This is the strap that closes the wrist of a sensor glove. The wearer works it with the other hand, many times a week.

It lies over a wrist band, 2 mm above its surface. The band has a flat top and rolls down the little-finger side at a radius of 22.5 mm, with angles counted from the top.

- Anchor: a stay 16 mm wide on the band, from 115 to 140 degrees.
- It crosses a slit between 90 and 96 degrees.
- It closes on hook tape 30 mm wide, which begins at 58 degrees and runs on over 26 mm of the flat top.
- Loop tape 22 mm wide and 1.5 mm thick is sewn under it, from 58 degrees to 4 mm short of its end. The hook tape is 1 mm thick and sinks 0.5 mm into it.
- Pull when worn: 20 N.
- It swings open by 90 degrees, bending just beyond its anchor.
- Fingertips must find and lift its end.
- Yearly need: 10.

The strap bends at every use and must not stretch much, so it is leather, 1.5 mm thick. At 30 mm it is as wide as the hook tape. The pull is most concentrated at the 16 mm stay, where 20 N gives 20 / (16 x 1.5) = 0.83 MPa.

It starts at the far end of the stay, at 140 degrees, follows the roll up to the top and runs 7 mm on along the flat. There the end lies where fingertips reach it, and most of the flat hook tape stays free for a tighter setting. Unrolled, the strap is 69 mm long.

The end is a half circle of 15 mm radius, because square corners would curl up and catch. The outline is laser cut flat, then rolled to the band's curve so that it rests closed without pulling at the hooks.

The part in FreeCAD (millimetres):

```python
"""Tab."""

import math

import FreeCAD as App
import Part
from FreeCAD import Vector

FAR = 300
CUFF_R = 22.5
HOOK_THICK = 1
PILE_THICK = 1.5
PILE_SINK = 0.5
TAB_WIDTH = 30
TAB_REACH = 7
TAB_WRAP = 140
TAB_THICK = 1.5
TAB_LIFT = HOOK_THICK + PILE_THICK - PILE_SINK


def rolled(width, lift, thick, wrap, reach):
    """A band on the cuff: flat for reach, then round the little-finger side through wrap degrees."""
    x = -width / 2

    def on_cuff(height, angle):
        a = math.radians(angle)
        radius = CUFF_R + height
        return Vector(x, -radius * math.sin(a), -CUFF_R + radius * math.cos(a))

    top = lift + thick
    flat_top = Vector(x, reach, top)
    flat_bottom = Vector(x, reach, lift)
    profile = Part.Wire([
        Part.LineSegment(flat_top, on_cuff(top, 0)).toShape(),
        Part.Arc(on_cuff(top, 0), on_cuff(top, wrap / 2), on_cuff(top, wrap)).toShape(),
        Part.LineSegment(on_cuff(top, wrap), on_cuff(lift, wrap)).toShape(),
        Part.Arc(on_cuff(lift, wrap), on_cuff(lift, wrap / 2), on_cuff(lift, 0)).toShape(),
        Part.LineSegment(on_cuff(lift, 0), flat_bottom).toShape(),
        Part.LineSegment(flat_bottom, flat_top).toShape(),
    ])
    return Part.Face(profile).extrude(Vector(width, 0, 0))


inset = 0
lift = TAB_LIFT
thick = TAB_THICK
wrap = TAB_WRAP

r = TAB_WIDTH / 2 - inset
band = rolled(2 * TAB_WIDTH, lift, thick, wrap, TAB_REACH)

# Plan outline: straight sides with a round end
y = TAB_REACH - TAB_WIDTH / 2
p1 = Vector(-r, y, -FAR)
p2 = Vector(-r, -FAR, -FAR)
p3 = Vector(r, -FAR, -FAR)
p4 = Vector(r, y, -FAR)
outline = Part.Wire([
    Part.LineSegment(p1, p2).toShape(),
    Part.LineSegment(p2, p3).toShape(),
    Part.LineSegment(p3, p4).toShape(),
    Part.Arc(p4, Vector(0, y + r, -FAR), p1).toShape(),
])

result = band.common(Part.Face(outline).extrude(Vector(0, 0, 2 * FAR)))
Part.show(result)
```
